A rotating grab hangs from a slewing ring. This seat carries the ring's outer race on the grab's welded frame.

- Below: a flat 15 mm top plate with a 310 mm hole for hoses.
- Above: the outer race, 326 mm diameter where it is centred, held by twelve M12 screws on a 292 mm circle that reach 18 mm below its face. Its gear teeth, 350 mm across, start 9 mm above that face. The pinion that meshes with them starts 7 mm above the face and reaches in to 165 mm from the axis.
- The race takes grease from below, 158 mm from the axis, on the left, midway between two screws. A G1/8 nipple with a 20 mm cap must feed it from outside.
- A guard of 366 mm inside diameter turns round the ring. Its lower edge hangs 17 mm below the race's face.
- Tilting moment: up to 28.2 kNm.
- The race needs a flat, true face.
- 150 a year.

The nipple sets the height. It has to pass under the turning guard, so I lift the race's face 40 mm above the plate. That leaves 23 mm below the guard, and the 20 mm cap fits with its axis 11 mm up.

The seat is turned from heavy S355 tube, 338 mm outside. Its lower half is a 15 mm wall that stands on the plate round the hole. The moment stresses it with only 4 x 28.2 / (π x 0.323² x 0.015) = 23 MPa. The upper half is a flange 20 mm thick, reaching in to 270 mm, because the screws lie inside the wall and want 18 mm of thread. The worst screw sees 4 x 28.2 / (12 x 0.292) = 32 kN.

A rim 3 mm high centres the race and stays 6 mm under its teeth and 4 mm under the pinion. A 4 mm way runs up through the wall from the nipple.

Welding would warp a finished face, so face and rim keep stock until the frame is welded. Then both are milled in one set-up, and the holes are tapped.

The model, in build123d:

```python
"""Ring seat; z = 0 is its foot on the top plate. Welded on the top plate, then faced, bored and tapped. Its rim centres the outer ring, and a drilled way takes grease from the nipple up into that ring."""

from math import cos, radians, sin
from build123d import *

def polar(r, angle, at=(0, 0)):
    return at[0] + r * cos(radians(angle)), at[1] + r * sin(radians(angle))


LEAD_IN = 1
FIXTURE_HOLE = 6.6
NIPPLE_D = 9.728
NIPPLE_DRILL = 8.8
NIPPLE_DEPTH = 7
RING_SEAT_D, RING_SEAT_H, RING_NIPPLE, RING_NIPPLE_H = 338, 40, 180, 11
RING_SEAT_BORE, RING_SEAT_FOOT, RING_SEAT_FLANGE, RING_SEAT_RIM = 270, 308, 20, 3
RING_D = 326
OUTER_BOLTS = (146, 12)
SEAT_FIXTURE, SEAT_SINK = [polar(OUTER_BOLTS[0], angle) for angle in (60, 120, 240, 300)], (14, 6)  # sunk screws hold the ring seat while it is faced
GREASE_WAY_R, GREASE_WAY_D = 158, 4
RING_PLAY = 0.03
ON_FLOOR = (Align.CENTER, Align.CENTER, Align.MIN)


def half_section(points):
    """The section of a turned piece from (diameter, z) points, to be revolved about Z."""
    with BuildSketch(Plane.XZ) as face:
        with BuildLine():
            Polyline([(d / 2, z) for d, z in points], close=True)
        make_face()
    return face.sketch


def radial(at, r, angle, z=0):
    """A plane on the round outside of a piece, facing outward."""
    return Plane((*polar(r, angle, at), z), x_dir=(0, 0, 1), z_dir=(*polar(1, angle), 0))


def bolt_circle(radius, count):
    return [polar(radius, (k + 0.5) * 360 / count) for k in range(count)]


RING_SEAT_TOP, RING_SEAT_UNDER, RING_SEAT_PILOT = RING_SEAT_H + RING_SEAT_RIM, RING_SEAT_H - RING_SEAT_FLANGE, RING_D + RING_PLAY
RING_SEAT_UPPER = [(RING_SEAT_PILOT + 2 * LEAD_IN, RING_SEAT_TOP), (RING_SEAT_PILOT, RING_SEAT_TOP - LEAD_IN), (RING_SEAT_PILOT, RING_SEAT_H),
                   (RING_SEAT_BORE + 2, RING_SEAT_H), (RING_SEAT_BORE, RING_SEAT_H - 1), (RING_SEAT_BORE, RING_SEAT_UNDER)]
RING_NIPPLE_PLANE = radial((0, 0), RING_SEAT_D / 2, RING_NIPPLE, RING_NIPPLE_H)
GREASE_WAY_AT, GREASE_WAY_IN = polar(GREASE_WAY_R, RING_NIPPLE), RING_SEAT_D / 2 - GREASE_WAY_R

outside = [(RING_SEAT_FOOT, RING_SEAT_UNDER), (RING_SEAT_FOOT, 0), (RING_SEAT_D, 0), (RING_SEAT_D, RING_SEAT_TOP - 1), (RING_SEAT_D - 2, RING_SEAT_TOP)]
with BuildPart() as seat:
    revolve(half_section(outside + RING_SEAT_UPPER), Axis.Z)
    with Locations(bolt_circle(*OUTER_BOLTS)):
        Hole(12 / 2)
    with Locations([(x, y, RING_SEAT_H - SEAT_SINK[1]) for x, y in SEAT_FIXTURE]):
        CounterSinkHole(FIXTURE_HOLE / 2, SEAT_SINK[0] / 2, counter_sink_angle=118)
    with Locations(RING_NIPPLE_PLANE):
        CounterBoreHole(NIPPLE_DRILL / 2, NIPPLE_D / 2, NIPPLE_DEPTH + 1, GREASE_WAY_IN)
    with Locations((*GREASE_WAY_AT, RING_NIPPLE_H)):
        Cylinder(GREASE_WAY_D / 2, RING_SEAT_H, align=ON_FLOOR, mode=Mode.SUBTRACT)

result = seat.part
```
